- The front shell of the arch that joins two posts of a delivery robot below its screen. It hides steel and cables and carries no load.
- Datum: midway between the posts, on their centre plane, level with their top ends; "up" follows the posts.
- Posts: 80 deep, inner faces 187 out.
- A 3 mm band covers the arch's top and sides; its outside is 115 up and 215 out. The top is flat to 120 out, then slopes down to meet the sides 60 up; the corners are R24 above and R40 below. A rear shell meets this one at the centre plane.
- Head: 180 x 260, corners R34, tilted back 3 degrees. Its glass centre is 157 up and 80 ahead; its back lies 56 behind the glass.
- Around the head go 1.5 mm of air and a bonded trim ring, 2.5 mm thick at its front.
- Steel neck bracket: 58.5 behind the glass. Four 7.1 mm standoffs reach it, 28 either side, 66 and 86 below the head's centre. A cable plug passes 76 below, through a 20 mm hole.

Between the head's back and the neck bracket there is exactly 2.5 mm. I make that the wall and let the shell's pocket floor lie in the gap. The head then traps the shell when it is bolted on, and the shell needs no screws of its own.

The standoffs must still bear on steel, not on plastic, so they pass through 7.5 mm holes; the plug gets 24 mm. The pocket follows the head's outline with 4 mm all round for air and trim ring, and sinks 9 to 14 mm into the face.

The head hangs lower than the arch's underside. There the pocket's own wall, 2.5 mm thick, wraps it. The wall's draft narrows it backward, so seen square from the front only its rim shows, round the trim ring; from lower down its side shows too, 12 to 14 mm deep. A belly 11 mm beyond the pocket would frame the head more broadly, but I wanted no open edge to show from the trays either. Solid, such a belly would leave sink marks; hollow, it must be cored from behind, and would show the trays a groove 6.5 mm wide at its mouth and 9 to 11 mm deep. With the single wall the pocket's floor closes the back, and no strip has to be bonded in. The underside runs back to the centre plane and leaves a 0.4 mm seam. Along the top a rim 8 mm deep tucks under the band.

It is moulded in ABS, in a two-plate mould that parts at its face.

The part in FreeCAD (millimetres):

```python
"""Arch front. x runs across, y backward and z up along the posts; the brief's datum lies at z = 588."""

import math

import FreeCAD as App
import Part
from FreeCAD import Vector

SHELL = 3
HEAD_WALL = 2.5
SEAM = 0.4
LEAN, POST_ZERO = 9, 355
POST_X = 187
POST_D = 80
POST_TO = 588
ARCH_X, ARCH_TOP, ARCH_FLAT, ARCH_SHOULDER, SHOULDER_R = 215, 703, 120, 648, 40
ARCH_UNDER, ARCH_UNDER_X, ARCH_HAUNCH = 642, 140, 622
COLLAR, COLLAR_GAP = 3, 1  # only their sum counts here: 4 for air and trim ring
HEAD_Y, HEAD_Z, HEAD_LEAN = 38, 1103, 12
HEAD_W = 180
HEAD_H = 260
HEAD_R = 34
BACK_D = 56
NECK_X = 28
NECK_Y = (-86, -66)
NECK_HOLE = 20
STANDOFF = {3: 4.2, 5: 7.1}
SIDES = (1, -1)
ARCH = App.Placement(Vector(0, 0, POST_ZERO), App.Rotation(Vector(1, 0, 0), -LEAN))
HEAD = App.Placement(
    Vector(0, HEAD_Y, HEAD_Z),
    App.Rotation(Vector(1, 0, 0), -HEAD_LEAN)
    * App.Rotation(Vector(-1, 0, 0), Vector(0, 0, 1), Vector(0, 1, 0), "ZXY"),
)
HEAD_IN_ARCH = ARCH.inverse() * HEAD


def block(x, y, z):
    """A box between pairs of coordinates."""
    return Part.makeBox(abs(x[1] - x[0]), abs(y[1] - y[0]), abs(z[1] - z[0]), Vector(min(x), min(y), min(z)))


def polygon(y, points, radii):
    """A closed outline of (x, z) points at y, with one radius for each corner."""
    points = [Vector(x, y, z) for x, z in points]
    corners = []
    for before, p, after, r in zip([points[-1], *points], points, [*points[1:], points[0]], radii):
        if r:
            u = (before - p).normalize()
            v = (after - p).normalize()
            half = u.getAngle(v) / 2
            reach = r / math.tan(half)
            middle = p + (u + v).normalize() * (r / math.sin(half) - r)
            corners.append((p + u * reach, middle, p + v * reach))
        else:
            corners.append((p,))
    edges = []
    for corner, following in zip(corners, [*corners[1:], corners[0]]):
        if len(corner) == 3:
            edges.append(Part.Arc(*corner).toShape())
        edges.append(Part.LineSegment(corner[-1], following[0]).toShape())
    return Part.Wire(edges)


def offset_line(points, by):
    """An open polyline moved to its left."""
    points = [Vector(p[0], p[1], 0) for p in points]
    normals = [Vector(a.y - b.y, b.x - a.x, 0).normalize() for a, b in zip(points, points[1:])]
    pairs = zip([normals[0], *normals], [*normals, normals[-1]])
    moved = [p + (m + n) * (by / (1 + m.dot(n))) for p, (m, n) in zip(points, pairs)]
    return [(p.x, p.y) for p in moved]


def left_turns(points):
    """Whether the line turns left at each of its inner points."""
    return [
        (b[0] - a[0]) * (c[1] - b[1]) > (b[1] - a[1]) * (c[0] - b[0])
        for a, b, c in zip(points, points[1:], points[2:])
    ]


def drafted(y, points, radii, depth, taper):
    """A counterclockwise outline extruded backward from y, narrowing by the taper."""
    inset = depth * math.tan(math.radians(taper))
    ring = [points[-1], *points, points[0]]
    end_points = offset_line(ring, inset)[1:-1]
    end_radii = [r and (r - inset if left else r + inset) for r, left in zip(radii, left_turns(ring))]
    return Part.makeLoft([polygon(y, points, radii), polygon(y + depth, end_points, end_radii)], True, True)


def folded(points, t, inner):
    """Section of bent sheet: one face runs through the points, the metal lies to their left."""
    lefts = left_turns(points)
    near = [0, *(k + t * left for k, left in zip(inner, lefts)), 0]
    far = [0, *(k + t * (not left) for k, left in zip(inner, lefts)), 0]
    return [*points, *offset_line(points, t)[::-1]], near + far[::-1]


def arch_line(inset=0):
    """The arch's outer edge from foot to foot; its legs lean in by the draft of the band's mould."""
    half = ((ARCH_X + 1, POST_TO), (ARCH_X, ARCH_SHOULDER), (ARCH_FLAT, ARCH_TOP))
    return offset_line([*half, *((-x, z) for x, z in half[::-1])], inset)


def arch_outline(y, inset, low=POST_TO):
    line = arch_line(inset)
    points = [(line[0][0], low), *line[1:-1], (line[-1][0], low)]
    return polygon(y, points, (0, SHOULDER_R - inset, 24 - inset, 24 - inset, SHOULDER_R - inset, 0))


def cradle(grow, depth, taper):
    """The head's outline, grown, as it sinks into the arch to a depth behind the glass."""
    seat = HEAD_IN_ARCH.multVec(Vector(0, 0, BACK_D - 7))
    w, h = HEAD_W / 2 + grow, HEAD_H / 2 + grow
    points = [(-w, seat.z - h), (w, seat.z - h), (w, seat.z + h), (-w, seat.z + h)]
    body = drafted(-POST_D / 2 - 4, points, [HEAD_R + grow] * 4, 40, taper)
    room = block((-250, 250), (-250, 250), (depth - 100, depth))
    return body.common(room.transformed(HEAD_IN_ARCH.toMatrix()))


def arch_half():
    """Face and underside of the front half of the arch."""
    front = -POST_D / 2
    half = ((POST_X, POST_TO + SEAM), (POST_X, ARCH_HAUNCH), (ARCH_UNDER_X, ARCH_UNDER))
    under = [*half, *((-x, z) for x, z in half[::-1])][::-1]
    shell = Part.Face(arch_outline(front, SHELL + 0.2, POST_TO + SEAM)).extrude(Vector(0, HEAD_WALL, 0))
    opening = polygon(front, [(-POST_X, POST_TO - 5), *under[1:-1], (POST_X, POST_TO - 5)], (0, 14, 20, 20, 14, 0))
    shell = shell.cut(Part.Face(opening).extrude(Vector(0, 5, 0)))
    points, radii = folded(under, HEAD_WALL, (14, 20, 20, 14))
    shell = shell.fuse(drafted(front, points, radii, POST_D / 2 - SEAM / 2, 0.6)).removeSplitter()
    edge = [(x, max(z, POST_TO + SEAM)) for x, z in arch_line(SHELL + 0.2)]
    points, radii = folded(edge, 2, (SHOULDER_R - 5.2, 18.8, 18.8, SHOULDER_R - 5.2))
    return shell.fuse(drafted(front, points, radii, 8, 1)).removeSplitter()


def neck_holes(start, depth, screw=STANDOFF[5] + 0.4, way=NECK_HOLE + 4):
    """The four neck screws and the cable way between them; in the shells they pass the standoffs, which bear on steel."""
    holes = [Part.makeCylinder(screw / 2, depth, Vector(i * NECK_X, y, start)) for i in SIDES for y in NECK_Y]
    holes.append(Part.makeCylinder(way / 2, depth, Vector(0, sum(NECK_Y) / 2, start)))
    return [hole.transformed(HEAD_IN_ARCH.toMatrix()) for hole in holes]


grow, top = COLLAR_GAP + COLLAR, ARCH_TOP - SHELL - 0.2
behind = block((-ARCH_X, ARCH_X), (-POST_D / 2, 0), (POST_TO, top))
shell = arch_half()
# A single wall round the pocket leaves no groove open to the trays
shell = shell.fuse(cradle(grow + HEAD_WALL, BACK_D + HEAD_WALL, 1).common(behind)).removeSplitter()
shell = shell.cut(cradle(grow, BACK_D, 1))
for hole in neck_holes(BACK_D - 1, 6):
    shell = shell.cut(hole)

result = shell.removeSplitter()
Part.show(result)
```
